Low side covers on a cleaning robot come off by hand whenever a brush is changed. Each cover rests on two of these parts, so four per robot and 1,200 a year.

Datum: midway between two M4 threads in the chassis's upright side flange, on its outer face.
- The threads are 36 mm apart, along the robot. The flange ends 13 mm below them.
- The cover is 4 mm ABS. The underside of its top lies 106 mm below the datum.
- An M4 × 8 thumb screw comes down through the cover, 27 mm outboard of the datum.
- A foot may shove the cover inward with 200 N, 142 mm below the datum, and all of it may fall on one of the two.
- A drive wheel turns beside the rear pair, its tyre 9 mm inboard of the flange's outer face.
- Wet, with detergent.

The cover sits lower and further out than the chassis flange, so an L-shaped bracket reaches it: one laser cut and one bend in 4 mm S235, then coating against the wash water.

It is 60 mm wide. The 200 N shove acts 129 mm below the flange's edge, which makes 25.8 N m. On a 60 × 4 mm section that is 25,800 / 160 = 161 MPa, under the steel's 235 MPa.

The foot turns outward, and the cover rests on its upper face. The M4 thread is cut straight into the 4 mm sheet. The thumb screw has 4 mm left after passing the cover, so thread and screw end level and no loose nut can drop when the cover comes off. The upright lies flat on the flange's outside, clear of the tyre, with two 4.5 mm holes for its screws. The bracket is symmetrical, so one part serves all four places.

The part in CadQuery (millimetres):

```python
"""Skirt hanger. Carries a side skirt, the low side cover, from the chassis.
Drawn for the right side: x runs outboard from the robot's middle, z up from the floor. The brief's datum is at x = 264, y = 0, z = 222."""

import cadquery as cq

CLEAR = {2.5: 2.9, 3: 3.4, 4: 4.5, 5: 5.5, 6: 6.6, 8: 9}  # clearance holes by thread

WALL = 4  # formed ABS
BUMPER_TOP_Z = 120
CHASSIS_Z, CHASSIS_T, CHASSIS_X = 245, 4, 264
UNDER_Z = CHASSIS_Z - CHASSIS_T
HANGER_W, HANGER_T = 60, 4  # of the side skirts
SKIRT_SCREW_X = 291
HANGER_HOLES = [(y, UNDER_Z - 19) for y in (-18, 18)]

foot, half, t = BUMPER_TOP_Z - WALL, HANGER_W / 2, HANGER_T
top = UNDER_Z - 8
bend_x = CHASSIS_X + 2 * t  # the bend's inner radius is t
tip_x = bend_x + 29

hanger = (
    cq.Workplane("XZ")
    .moveTo(CHASSIS_X, top)
    .lineTo(CHASSIS_X, foot + t)
    .tangentArcPoint((bend_x, foot - t), relative=False)
    .lineTo(tip_x, foot - t)
    .lineTo(tip_x, foot)
    .lineTo(bend_x, foot)
    .tangentArcPoint((CHASSIS_X + t, foot + t), relative=False)
    .lineTo(CHASSIS_X + t, top)
    .close()
    .extrude(half, both=True)
    .edges("|X and >Z")
    .fillet(4)
    .edges("|Z and >X")
    .fillet(3)
)
hanger = (
    hanger.copyWorkplane(cq.Workplane("YZ", origin=(CHASSIS_X + t, 0, 0)))
    .pushPoints(HANGER_HOLES)
    .hole(CLEAR[4])
)
hanger = (
    hanger.copyWorkplane(cq.Workplane("XY", origin=(0, 0, foot)))
    .pushPoints([(SKIRT_SCREW_X, 0)])
    .hole(4)
)

result = hanger
```
